A linear carriage shows its position by moving this flag through slot sensors at up to 2.1 m/s. Measured from the axis's underside and centreline, the carriage's side face is 24 mm out, with two M2.5 threads 8 mm apart at 51.8 mm height. The sensors' slots are 5 mm wide, centred 29.5 mm out and open along the travel, from their floor at 34.6 mm height to their tops at 44.1 mm. Two sensors stand 20 mm apart and must never both be dark. The sensors' brackets reach 46.3 mm height, up to 20.5 mm out. Above the threads, the carriage's cover leaves room up to 54.7 mm. Dust is light; make 1000 a year.

The flag has to step outward over the sensors' inner arms and then hang down into the slots. One strip of 0.8 mm stainless 304 does that with two bends, and needs no coating that could flake into the sensors.
- The step's underside is at 47 mm, 2.9 mm over the sensors. The brackets end 3.5 mm inward of the flag, and their tops are 0.7 mm lower than the step.
- The blade is centred in the slot with 2.1 mm free on each side. It ends at 38 mm height, so it enters by 6.1 mm and stays 3.4 mm off the floor.
- It is 15 mm wide, less than the 20 mm between the sensors, so it can't darken both.
- The upper edge, at 54.3 mm, stays under the cover.
- Only 2.7 mm of the step is flat between the bends, which have 0.8 mm inner radii. That is too short for our press brake, so the laser-cut blank is formed over a mandrel.

CAD program (CadQuery, mm):

```python
"""Sensor flag."""

import cadquery as cq

CLEAR = {2.5: 2.9, 3: 3.4, 4: 4.5}  # clearance holes
TABLE_W = 48
FLAG_W, FLAG_T, FLAG_R, FLAG_TOP, FLAG_STEP, FLAG_TIP = 15, 0.8, 0.8, 54.3, 47.8, 38
FLAG_SCREW_Z = 51.8
FLAG_BX = 8
BEAM_Y = -29.5


def pair(span):
    return (-span / 2, span / 2)


seat, blade, t, r = -TABLE_W / 2, BEAM_Y + FLAG_T / 2, FLAG_T, FLAG_R
section = [(seat, FLAG_TOP), (seat - t, FLAG_TOP), (seat - t, FLAG_STEP), (blade - t, FLAG_STEP), (blade - t, FLAG_TIP), (blade, FLAG_TIP),
           (blade, FLAG_STEP - t), (seat, FLAG_STEP - t)]
bends = [(seat - t, FLAG_STEP, r), (blade - t, FLAG_STEP, r + t), (blade, FLAG_STEP - t, r), (seat, FLAG_STEP - t, r + t)]

flag = cq.Workplane("YZ").polyline(section).close().extrude(FLAG_W / 2, both=True)
for y, z, radius in bends:
    flag = flag.edges("|X").edges(cq.selectors.NearestToPointSelector((0, y, z))).fillet(radius)

holes = (
    cq.Workplane("XZ", origin=(0, seat, FLAG_SCREW_Z))
    .pushPoints([(x, 0) for x in pair(FLAG_BX)])
    .circle(CLEAR[2.5] / 2)
    .extrude(t)
)

result = flag.cut(holes)
```
